The tail of a toy dinosaur is a row of eight-cornered hollow rings that swing freely by about 4° each way as the root wags twice a second, and this piece joins the first ring to the second. Taking the vertical hinge pin's axis at the tail's centre line as datum, the pin is 2 mm steel, fixed in the first ring, whose room there reaches 9.7 mm to each side, 16.6 mm up and 20.2 mm down. That ring widens forward by 0.1 mm to each side for each mm; its rear edge lies 1 mm ahead of the pin at the flanks, but about 5 mm behind it at the top and 3 mm at the bottom. The second ring begins 8.5 mm behind the pin at the flanks, with room for 8.9 mm to each side, 15.4 mm up and 18.7 mm down, and must be fixed for good. A child may pull the tail with 90 N; 100,000 a year.

Hinge at one end, fixed joint at the other: a tapered tube does both. It is 1.3 mm thick and open at both ends, so a plain core forms it.

Behind, it fits the second ring with 0.06 mm all round and enters it by 2.5 mm, which is the seat for cement. ABS cements well, and that settles the material. In front it is slimmer and leaves about 0.9 mm to each side inside the first ring. Its front edge lies 9 mm ahead of the pin and moves 0.6 mm sideways at 4°, so it clears. Tighter is the rim of the first ring's roof, which reaches back over the tube: 4.6 mm behind the pin the gap is 0.2 mm to each side, and the tube moves 0.3 mm there at 4°. The pin's play of 0.1 mm to each side in its holes makes up the rest, so the ring itself becomes the stop at about 4°.

The pin passes top and bottom walls in 2.2 mm holes. A pull of 90 N presses on two walls of 1.3 by 2 mm, about 17 MPa, which ABS stands. The ends run rearward above and below, as the rings' edges do, so that the gap stays covered.

The part in CadQuery (millimetres):

```python
"""Front knuckle. y runs rearward along the tail's centre line and z up; the hinge pin stands at y = 24.5."""

import cadquery as cq

GLUE = 0.06
PIN_FREE = 2.2
TAIL_ROOT, TAIL_TAPER = (21.3, -25.5, 13.5), (-0.14, 0.165, -0.1)
TAIL_FIRST = 12
TAIL_PITCH = 21
TAIL_WALL = 1.3
TAIL_HINGES = (0, 24.5, 45.5, 66.5)
TAIL_SPIGOT, TAIL_GAP = 2.5, 0.9


def pod(rings):
    """A solid through rings of points, with a crease at every corner and ring; the first and last ring are flat."""
    net = []
    for ring in rings:
        points = [cq.Vector(*p) for p in ring]
        net.append([cq.Edge.makeBezier([a, b]) for a, b in zip(points, points[1:] + points[:1])])
    faces = [
        cq.Face.makeRuledSurface(a, b)
        for low, high in zip(net, net[1:])
        for a, b in zip(low, high)
    ]
    faces += [cq.Face.makeFromWires(cq.Wire.assembleEdges(edges)) for edges in (net[0], net[-1])]
    return cq.Solid.makeSolid(cq.Shell.makeShell(faces))


def whole(half):
    """A ring from its left half."""
    return [*half, *((-x, y, z) for x, y, z in half[::-1])]


def tail_ring(y, top, bottom, half, side=0, high=0):
    """The tail's eight-cornered section, less side in width and high in height."""
    up, down = top - 0.27 * (top - bottom), bottom + 0.28 * (top - bottom)
    return whole([
        (0.55 * half - side / 2, y, top - high),
        (half - side, y, up - high / 3),
        (half - side, y, down + high / 3),
        (0.5 * half - side / 2, y, bottom + high),
    ])


def tail_row(y):
    return y, *(a + b * y for a, b in zip(TAIL_ROOT, TAIL_TAPER))


def chevron(y):
    """The line at which a tail piece ends: it runs rearward above and below the flanks."""
    top, bottom = tail_row(y)[1:3]
    return [(y + 13, top * 1.5), (y, top * 0.4), (y, bottom * 0.4), (y + 9, bottom * 1.5)]


def tail_length(y0, y1):
    return cq.Workplane("YZ").polyline(chevron(y0) + chevron(y1)[::-1]).close().extrude(20, both=True)


def ring_y(k):
    """Where the grey ring k (0 to 2) begins; 3 is the tip."""
    return TAIL_FIRST + k * TAIL_PITCH


def knuckle_span(k):
    """From where to where knuckle k runs along the flanks, and how far it lies inside the skin at each end."""
    snug = TAIL_WALL + GLUE
    start = ring_y(k - 1) + TAIL_SPIGOT + TAIL_GAP
    return start, ring_y(k) + TAIL_SPIGOT, (TAIL_WALL + 0.9, TAIL_WALL + 0.45), (snug, snug)


def knuckle_body(k, wall=0):
    start, end, front, rear = knuckle_span(k)
    rows = [tail_row(start - 1), tail_row(end - TAIL_SPIGOT), tail_row(end + 12)]
    return pod([
        tail_ring(*row, side + wall, high + wall)
        for row, (side, high) in zip(rows, (front, rear, rear))
    ])


k = 1
start, end = knuckle_span(k)[:2]

pin_hole = cq.Workplane("XY").center(0, TAIL_HINGES[k]).circle(PIN_FREE / 2).extrude(30, both=True)

knuckle = (
    cq.Workplane(obj=knuckle_body(k))
    .intersect(tail_length(start, end))
    .cut(cq.Workplane(obj=knuckle_body(k, TAIL_WALL)))
    .cut(pin_hole)
)

result = knuckle
```
